Behind the face of a driverless truck, two circuit boards light a pair of arched eyes. This part carries the boards and sits flat against the inside of the plastic hood. 300 a year.

All positions are from the centre of the face. The face panel outside is fixed by four M6 screws at (±175, ±130), which come through the hood and must find their threads here, since nobody can reach behind with a spanner. The eyes are bows centred at (±118, 50), 56 mm in outer radius and 36 inner, with legs reaching 36 mm below that centre. Light must pass through freely.

Each board is 140 × 124 mm and has four M3 fixing holes: 62 mm to either side of the eye's centre, 60 above it and 48 below. Its face must stand 10 mm behind the hood's inner wall. The parts weigh little, but the truck shakes on floor joints.

The plate only has to hold two light boards and four threads, so 2 mm aluminium 5052, laser cut flat, is stiff enough and needs no tool.

It measures 380 × 290 mm with 15 mm corners, which leaves about 10 mm of metal outside the screw holes. Those are 8.75 mm, to take pressed-in M6 clinch nuts. The panel's screws then clamp panel, hood and plate together from the front.

Eight 4.2 mm holes take pressed standoffs that keep the boards 10 mm behind the hood's wall. Boards and plate can be put together on the bench and fitted as one.

The eye openings follow the bows with 2 mm extra all round, so the plate's edge does not shade the light if it sits slightly off. A window of 300 × 90 mm is cut below the eyes.

CAD program (FreeCAD, mm):

```python
"""Lamp plate."""

import FreeCAD as App
import Part
from FreeCAD import Vector

PANEL_SCREWS = (350, 260)
EYE_X, EYE_RISE, EYE_OUTER, EYE_INNER, EYE_LEG = 118, 50, 56, 36, 36
EYE_BOARD_HOLES = [(-62, 60), (62, 60), (-62, -48), (62, -48)]
LAMP_PLATE = (380, 290, 15)
LAMP_PLATE_T = 2
SIDES = (-1, 1)


def grid(dx, dy, at=(0, 0)):
    return [(at[0] + i * dx / 2, at[1] + j * dy / 2) for i in SIDES for j in SIDES]


def upright_edges(shape):
    return [e for e in shape.Edges if abs(e.CenterOfMass.z - LAMP_PLATE_T / 2) < 1e-6]


def window(x0, x1, y0, y1, radius):
    box = Part.makeBox(x1 - x0, y1 - y0, LAMP_PLATE_T, Vector(x0, y0, 0))
    return box.makeFillet(radius, upright_edges(box))


def holes(points, d):
    return [Part.makeCylinder(d / 2, LAMP_PLATE_T, Vector(x, y, 0)) for x, y in points]


def arch(grow=0.0):
    """An eye, about the centre of its bow."""
    outer, inner, foot = EYE_OUTER + grow, EYE_INNER - grow, -EYE_LEG - grow
    bow = Part.Arc(Vector(outer, 0, 0), Vector(0, outer, 0), Vector(-outer, 0, 0)).toShape()
    left = Part.makePolygon([
        Vector(-outer, 0, 0), Vector(-outer, foot, 0), Vector(-inner, foot, 0), Vector(-inner, 0, 0),
    ])
    inner_bow = Part.Arc(Vector(-inner, 0, 0), Vector(0, inner, 0), Vector(inner, 0, 0)).toShape()
    right = Part.makePolygon([
        Vector(inner, 0, 0), Vector(inner, foot, 0), Vector(outer, foot, 0), Vector(outer, 0, 0),
    ])
    wire = Part.Wire([bow] + left.Edges + [inner_bow] + right.Edges)
    eye = Part.Face(wire).extrude(Vector(0, 0, LAMP_PLATE_T))
    corners = [e for e in upright_edges(eye) if abs(e.CenterOfMass.y - foot) < 1e-6]
    return eye.makeFillet(2 + grow, corners)


EYES = [(side * EYE_X, EYE_RISE) for side in SIDES]
EYE_STANDOFFS = [(x + u, y + v) for x, y in EYES for u, v in EYE_BOARD_HOLES]

width, height, corner = LAMP_PLATE
plate = window(-width / 2, width / 2, -height / 2, height / 2, corner)

cuts = [arch(2).translated(Vector(x, y, 0)) for x, y in EYES]
cuts.append(window(-150, 150, -115, -25, 15))
cuts += holes(grid(*PANEL_SCREWS), 8.75)
cuts += holes(EYE_STANDOFFS, 4.2)

result = plate.cut(cuts)
Part.show(result)
```
